- One of the two cheeks of a robot's rubber track; 60 a year.
- Datum: drive shaft axis and the plate's inner face, 29 mm from the track's middle; u rearward, w toward the pipe wall.
- Bearings 28 x 8 at u 0 and 72, reaching 7 mm into the plate.
- Idler axle, 12 mm, at u 372, to shift from -6 to +2. An M5 x 60 screw draws it back.
- Arm pivots: M8 screws through 18 mm studs at (93, -15) and (358, 15). Each bears up to 0.9 kN, 30 mm outside the plate.
- Bulkheads between the cheeks: M6 screws at u 136.5 and 296.5, w ±35; 4 mm dowels at u 136.5, w ±22.
- Roller pins, 6 x 70, at u 104, 184 and 264, w 39.4, right across the track.
- An M12 connector with an 18 mm hexagon comes through at (300.5, 0).
- The tread's face runs 58 mm from the middle line: stay inside. Wet, gritty.

The plate has to place two shafts, an idler, rollers and pivots to each other, so I mill all of it in 6061-T6, with the bearing, dowel and roller seats cut from the inner face.

It is 10 mm thick. The pivot screws need that as thread, and a bearing seat 7 mm deep stays blind and keeps the grit out. The outline has ends of 54 mm radius, 4 mm inside the tread's face, and its outer edge is rounded by 4 mm.

Between the seats, pockets leave a 2.5 mm floor and a 4 mm rim. Full thickness stays round the bearings, under the bulkheads and along the rollers.

The axle runs in a 12 mm slot. The rear end is cut flat 50.5 mm behind the idler's place, to seat the head of the take-up screw, which passes through a 5.5 mm hole in the plate's thickness.

Roller pins drop into blind holes 6.5 mm deep, so the two cheeks hold them captive. A 24 mm hole clears the connector's hexagon.

The part in CadQuery (millimetres):

```python
"""Cable side plate. The origin lies 93 mm behind the drive shaft's axis, so x is u - 93; y is w. The inner face lies on z = 0, the plate under it."""

import math
import cadquery as cq

SPAN, STEP = 265, 30  # the rear pivots lie so much further back and further out
LEAD = 0.5
DOWEL = (4, 12)
END_PLAY = 0.5
DRIVE_U, CENTRES = -93, 372
BELT_PITCH = 8
PULLEY_Z = 42
BELT_PLD = 0.69
BELT_TOOTH = (5.15, 3.4)
INNER, SIDE_T, SIDE_R, SIDE_ROUND = 29, 10, 54, 4  # the side plates' inner faces, thickness, end radius and rounded outer edge
SIDE_FLOOR, SIDE_RIM, SIDE_BOSS = 2.5, 4, 20  # pockets inside the side plates
SIDE_SCREW_W = 35
SIDE_DOWEL_W = 22  # two dowels a side keep the plates in register on the motor bulkhead
MODULE = 1.5
WHEEL_Z = 59
PINION_Z = 37
MITRE_BACK = 27
SPACER_L = 1
MOTOR_SETBACK = 65
BULKHEAD_WALL = 9
CAN_SOCKET = 8
CAN_L = 151
END_BULKHEAD_T = 32
PORT_AT = 20
PORT_CLEAR = 24
ROLLER_D, ROLLER_U, ROLLER_PIN = 20, (11, 91, 171), (6, 70)
TAKE_UP = (-6, 2)
JACK_SEAT = 50.5
B6001 = (12, 28, 8)
CLEARANCE = {2: 2.4, 3: 3.4, 4: 4.5, 5: 5.5, 6: 6.6, 8: 9}

IDLER_U = DRIVE_U + CENTRES
COUNTER_U = DRIVE_U + MODULE * (WHEEL_Z + PINION_Z) / 2
MOTOR_U = COUNTER_U + MOTOR_SETBACK
END_U = MOTOR_U + CAN_L + END_PLAY - CAN_SOCKET
GEAR_T = MITRE_BACK  # the outer faces of all that the two shafts carry
SHOULDER_T = GEAR_T + SPACER_L  # the bearings' inner faces
PITCH_R = PULLEY_Z * BELT_PITCH / (2 * math.pi)
LAND_R = PITCH_R - BELT_PLD
ROLLER_W = LAND_R - BELT_TOOTH[1] - ROLLER_D / 2
PIVOTS = [(0, -STEP / 2), (SPAN, STEP / 2)]
SHAFTS = [(DRIVE_U, 0), (COUNTER_U, 0)]
MOTOR_BULKHEAD_T = BULKHEAD_WALL + CAN_SOCKET
BULKHEAD_MIDDLES = (MOTOR_U - BULKHEAD_WALL + MOTOR_BULKHEAD_T / 2, END_U + END_BULKHEAD_T / 2)
SIDE_SCREWS = [(u, side * SIDE_SCREW_W) for u in BULKHEAD_MIDDLES for side in (1, -1)]
SIDE_DOWELS = [(BULKHEAD_MIDDLES[0], side * SIDE_DOWEL_W) for side in (1, -1)]
PORT = (END_U + PORT_AT, 0)
ROLLERS = [(u, ROLLER_W) for u in ROLLER_U]
SHAFT_Z = SHOULDER_T + B6001[2]  # from a shaft's end to the track's middle

DOWEL_HOLE = (DOWEL[0], DOWEL[1] / 2 + 0.5)


def stadium(r, depth):
    return (
        cq.Workplane("XY")
        .pushPoints([(DRIVE_U + CENTRES / 2, 0)])
        .slot2D(CENTRES + 2 * r, 2 * r)
        .extrude(-depth)
    )


POCKET_R = 6.5
POCKET_DEPTH = SIDE_T - SIDE_FLOOR


def block(x, y, length, width):
    """A block as deep as the pockets, from its low corner."""
    return cq.Workplane("XY").box(length, width, POCKET_DEPTH, centered=False).translate((x, y, -POCKET_DEPTH))


def side_pockets():
    """Three pockets that leave a rim, a seat for each bulkhead, a rail for the rollers and a boss round each hole."""
    first, last = MOTOR_U - BULKHEAD_WALL - 1, END_U + END_BULKHEAD_T + 5
    nose = (
        stadium(SIDE_R - SIDE_RIM, POCKET_DEPTH)
        .cut(block(first, -SIDE_R, 2 * CENTRES, 2 * SIDE_R))
        .cut(cq.Workplane("XY").pushPoints([(DRIVE_U, 0)]).circle(SIDE_BOSS).extrude(-POCKET_DEPTH))
        .cut(block(DRIVE_U, -SIDE_RIM / 2, CENTRES, SIDE_RIM))
        .cut(block(COUNTER_U - SIDE_BOSS, -SIDE_BOSS - 7, CENTRES, 2 * SIDE_BOSS + 7))
        .cut(block(ROLLER_U[0] - ROLLER_PIN[0] - 1, ROLLER_W - ROLLER_PIN[0], CENTRES, SIDE_R))
        .edges("|Z")
        .filter(lambda e: abs(e.Center().x - DRIVE_U) > 1)  # not where the rim's arc runs into its straights
        .fillet(POCKET_R)
    )
    middle = (
        block(
            first + MOTOR_BULKHEAD_T + 2,
            SIDE_RIM - SIDE_R,
            END_U - first - MOTOR_BULKHEAD_T - 3,
            ROLLER_W - ROLLER_PIN[0] + SIDE_R - SIDE_RIM,
        )
        .edges("|Z")
        .fillet(POCKET_R)
    )
    tail = (
        stadium(SIDE_R - SIDE_RIM, POCKET_DEPTH)
        .cut(block(last - 2 * CENTRES, -SIDE_R, 2 * CENTRES, 2 * SIDE_R))
        .cut(block(SPAN - 10, -10, CENTRES, STEP / 2 + 20))
        .edges("|Z")
        .filter(lambda e: abs(e.Center().x - IDLER_U) > 1)
        .fillet(POCKET_R)
    )
    return [nose, middle, tail]


ROLLER_SOCKET, BEARING_SEAT = ROLLER_PIN[1] / 2 + END_PLAY - INNER, SHAFT_Z - INNER

plate = stadium(SIDE_R, SIDE_T).faces("<Z").edges().fillet(SIDE_ROUND)

# a flat on the rear end seats the take-up screw
plate = plate.cut(
    cq.Workplane("XY")
    .box(SIDE_R, SIDE_R, SIDE_T, centered=(False, True, False))
    .translate((IDLER_U + JACK_SEAT, 0, -SIDE_T))
)

for pocket in side_pockets():
    plate = plate.cut(pocket)

plate = (
    plate
    # axle slot
    .pushPoints([(IDLER_U + sum(TAKE_UP) / 2, 0)])
    .slot2D(TAKE_UP[1] - TAKE_UP[0] + B6001[0], B6001[0])
    .cutBlind(-SIDE_T)
    # H7: the plate lifts off its bearings when the belt is changed
    .pushPoints(SHAFTS)
    .circle(B6001[1] / 2)
    .cutBlind(-BEARING_SEAT)
    .faces(">Z")
    .edges("%CIRCLE")
    .filter(lambda e: abs(e.radius() - B6001[1] / 2) < 1e-3)
    .chamfer(LEAD)
    # clears the inner ring
    .pushPoints(SHAFTS)
    .circle(B6001[1] / 2 - 2)
    .cutBlind(-(BEARING_SEAT + LEAD))
    .pushPoints(ROLLERS)
    .circle((ROLLER_PIN[0] + 0.1) / 2)
    .cutBlind(-ROLLER_SOCKET)
    # blind dowel holes, drilled 1 deeper
    .pushPoints(SIDE_DOWELS)
    .circle(DOWEL_HOLE[0] / 2)
    .cutBlind(-DOWEL_HOLE[1])
    .pushPoints(SIDE_DOWELS)
    .circle((DOWEL_HOLE[0] - 0.2) / 2)
    .cutBlind(-(DOWEL_HOLE[1] + 1))
)

for spots, d in ((PIVOTS, 8), (SIDE_SCREWS, CLEARANCE[6]), ([PORT], PORT_CLEAR)):
    plate = plate.pushPoints(spots).circle(d / 2).cutBlind(-SIDE_T)

# the take-up screw's hole, from the flat to the axle slot
plate = plate.cut(
    cq.Workplane("YZ", origin=(IDLER_U + JACK_SEAT, 0, -SIDE_T / 2))
    .circle(CLEARANCE[5] / 2)
    .extrude(-JACK_SEAT)
)

result = plate
```
